- Pivot for the strap that stops a cabinet door at 120 degrees. One sits on the floor of the cabinet, one on the door.
- The strap is zinc-plated steel, 4 mm thick. It turns on the pivot through a round hole or slides along it in a slot; both are 10.4 mm wide.
- An M6 screw with a head flange of 13.6 mm holds the pivot down on a flat metal seat. The screw must be fully tight, yet the strap must move freely and not scrape the seat.
- With the door shut, the two pivots are 40 mm apart, and the strap's slotted end reaches 395 mm past the one on the floor. The floor under it is flat and level with the seat.
- A battery tray passes 23 mm above the seat.
- Moved by hand, seldom, and never greased. Dry room.
- Quantity: 2,000 a year.

A tight screw and a loose strap call for a spacer that takes the clamping force itself. The bush is 10.5 mm high. Its flange takes 6 mm and the strap 4 mm, so 0.5 mm of play is left under the screw's head however hard it is tightened.

The flange is 16 mm across and 6 mm thick, and keeps the strap off the seat at the pivot and off the floor at the strap's free end. With the door shut, the 0.5 mm of play lets the strap tip over the floor pivot's flange: its end sinks 0.5 x 389 / 53 = 3.7 mm, and nearly 1 mm more under its own weight. Over a flange of 2 mm it would scrape the floor; 6 mm leaves about 1.3 mm free. A door that hangs 0.2 mm high would use that up, so whoever hangs it is asked to set its pivot's seat level with the floor's or up to 1 mm lower, within the play of the hinges' screw holes. The designer who picks the screws is asked for M6 x 20, 4 mm longer than a 2 mm flange would need. The body is 10 mm, which runs in the 10.4 mm slot with 0.4 mm of play. The screw's 13.6 mm head is wider than the slot and keeps the strap on. The bore of 6.2 mm fits the M6 screw closely, so the pivot can hardly shift when the door hits its stop. But the fillet under the screw's head can be 6.8 mm across, and a sharp edge would keep the head from lying flat, so a chamfer of 0.4 mm at the top opens the bore to 7 mm. With the screw's head of 3.3 mm on top, all comes to 13.8 mm and stays well below the tray.

Brass slides on plated steel without grease and doesn't rust where it rubs. C360 cuts freely, and the piece is turned from bar.

The part in FreeCAD (millimetres):

```python
"""Stay bush. Screwed down tight on its whole end face; the stay runs between its flange and the screw's head."""

import FreeCAD as App
import Part
from FreeCAD import Vector

BUSH_D, BUSH_H, BUSH_BORE, BUSH_FLANGE, BUSH_FLANGE_T = 10, 10.5, 6.2, 16, 6  # the flange keeps the stay's free end off the floor
BORE_CHAMFER = 0.4  # clears the fillet under the screw's head

flange = Part.makeCylinder(BUSH_FLANGE / 2, BUSH_FLANGE_T)
body = Part.makeCylinder(BUSH_D / 2, BUSH_H)
bore = Part.makeCylinder(BUSH_BORE / 2, BUSH_H, Vector(0, 0, 0))
mouth = BUSH_BORE / 2 + BORE_CHAMFER
countersink = Part.makeCone(0, mouth, mouth, Vector(0, 0, BUSH_H - mouth))
bush = flange.fuse(body).cut(bore).cut(countersink).removeSplitter()

result = bush
Part.show(result)
```
